- One of two fingers with which a robot's gripper holds a round steel shank of 21 mm.
- Datum: the gripper's centre line, with z measured from the tool flange and the jaws closed.
- The jaw offers a flat face, 14 mm wide, 9 mm from the centre line, from z = 100 to 111. A step at z = 100 supports the finger's end.
- Two M3 threads in that face, 7 mm apart across the jaw, at z = 105.5.
- The shank crosses the centre line at z = 125, parallel to the jaw's width.
- A rubber lining 1 mm thick, squeezed by 0.1 mm, lies between finger and shank.
- Each jaw opens by 4 mm.
- Gripping force 50 N. In a snag, 290 N at the finger's end.
- Coolant mist; 3,000 a year.

Gripping takes little strength, so the snag decides. I mill the finger from sawn 6061-T6, 14 mm wide like the jaw and 8 mm thick, then tumble and black anodise it.

It runs from the jaw's step to z = 134. A groove of 11.4 mm radius, the shank's 10.5 plus 0.9 of squeezed lining, cuts into its face and ends at z = 132.

The weakest section is at the two 3.4 mm screw holes, where 7.2 mm of width remains. The snag gives 290 x 28.5 / (7.2 x 8² / 6) = 108 MPa there, under half the alloy's yield.

The finger then pries about its end on the jaw, 5.5 mm from the screws, and pulls each with 290 x 34 / 5.5 / 2 = 0.9 kN. An M3 takes that.

Groove and outline lie in one plane and are cut in one set-up. Both fingers are the same piece.

The part in CadQuery (millimetres):

```python
"""Finger."""

import cadquery as cq

CLEAR = {2.5: 2.9, 3: 3.4, 4: 4.5, 5: 5.5, 6: 6.6, 8: 9}
JAW_H = 14
JAW_OUT = 9
FINGER_T, FINGER_START, FINGER_END, FINGER_SCREW_Z, FINGER_SCREW_PITCH = 8, 100, 134, 105.5, 7
LINING_T = 1
LINING_SQUEEZE = 0.1
PIN_Z = 125
PIN_D = 21

FINGER_SPOTS = [(side * FINGER_SCREW_PITCH / 2, 0) for side in (1, -1)]
GROOVE_R = PIN_D / 2 + LINING_T - LINING_SQUEEZE

groove = (
    cq.Workplane("YZ")
    .moveTo(0, PIN_Z)
    .circle(GROOVE_R)
    .extrude(JAW_H / 2, both=True)
)

screw_holes = (
    cq.Workplane("XZ", origin=(0, JAW_OUT + FINGER_T, FINGER_SCREW_Z))
    .pushPoints(FINGER_SPOTS)
    .circle(CLEAR[3] / 2)
    .extrude(FINGER_T)
)

finger = (
    cq.Workplane("YZ")
    .moveTo(JAW_OUT, FINGER_START)
    .rect(FINGER_T, FINGER_END - FINGER_START, centered=False)
    .extrude(JAW_H / 2, both=True)
    .cut(groove)
    .cut(screw_holes)
)

result = finger
```
